Where dirt passes from a robot vacuum's brush into its lift-out dust bin, the joint has to hold 2,200 Pa of suction each time the bin is put back. Both faces slope at 45 degrees and end up parallel, 2.0 mm apart. Measured in the slope, the fixed side is a rubber flange of 78 x 41 mm with elliptical corners of 10 x 14 mm round a central opening of 65.8 x 23.8 mm, and the bin's flat wall has an opening of 66.2 x 24.3 mm, which stands plumb over the flange's, narrows downward by 0.5 degrees of draft and so lies 2.1 mm further up the slope; 200,000 seals are needed a year, and dust and fluff brush past them.

The bin drops in by hand and never lands in quite the same place, so the seal must be soft and forgiving. I use 3 mm foam, which the 2.0 mm gap squeezes by a third. If the bin sits 0.5 mm high off the slope, the foam is still squeezed by a sixth.

It is a flat ring, cut from sheet on a steel-rule die and glued to the fixed flange, so that it stays in the robot when the bin is taken out. The opening is 67 x 27.5 mm, larger than the bin's, and its centre lies 1.0 mm further up the slope than the flange's. With an opening of 67 x 25.5 mm centred on the flange, the foam's upper edge would hang 1.5 mm into the bin's opening, where it catches fluff. The upper edge therefore lies 2.0 mm further up, which leaves it 0.5 mm clear of the bin's.

Outside it measures 77.6 x 40.4 mm, which gives a sealing band of 5.3 mm at the ends, 7.5 mm along the lower side and 5.5 mm along the upper one. The narrower side goes up the slope: glued on the other way round, the foam would hang 1.5 mm into the bin's opening after all. The outer corners have a radius of 12 mm; at 10 mm they would overhang the flange's elliptical corners.

CAD program (FreeCAD, mm):

```python
"""Inlet gasket. It lies on the slope, round the throat."""

import math
import FreeCAD as App
import Part
from FreeCAD import Vector

THROAT_HALF = 33
THROAT_Y = (3, 20)
GASKET = 3
OPENING_RISE = 2  # the opening's upper edge lies so much further up the slope (+y), clear of the bin's opening


def plate(long, wide, r, at=(0, 0)):
    box = Part.makeBox(long, wide, GASKET, Vector(at[0] - long / 2, at[1] - wide / 2, 0))
    corners = [e for e in box.Edges if abs(e.Vertexes[0].Z - e.Vertexes[1].Z) > 0.01]
    return box.makeFillet(r, corners)


def ring(more, r, rise=0):
    return plate(2 * (THROAT_HALF + more), (THROAT_Y[1] - THROAT_Y[0] + 2 * more) * math.sqrt(2) + rise, r, (0, rise / 2))


gasket = ring(5.8, 12).cut(ring(0.5, 4, OPENING_RISE))

result = gasket
Part.show(result)
```
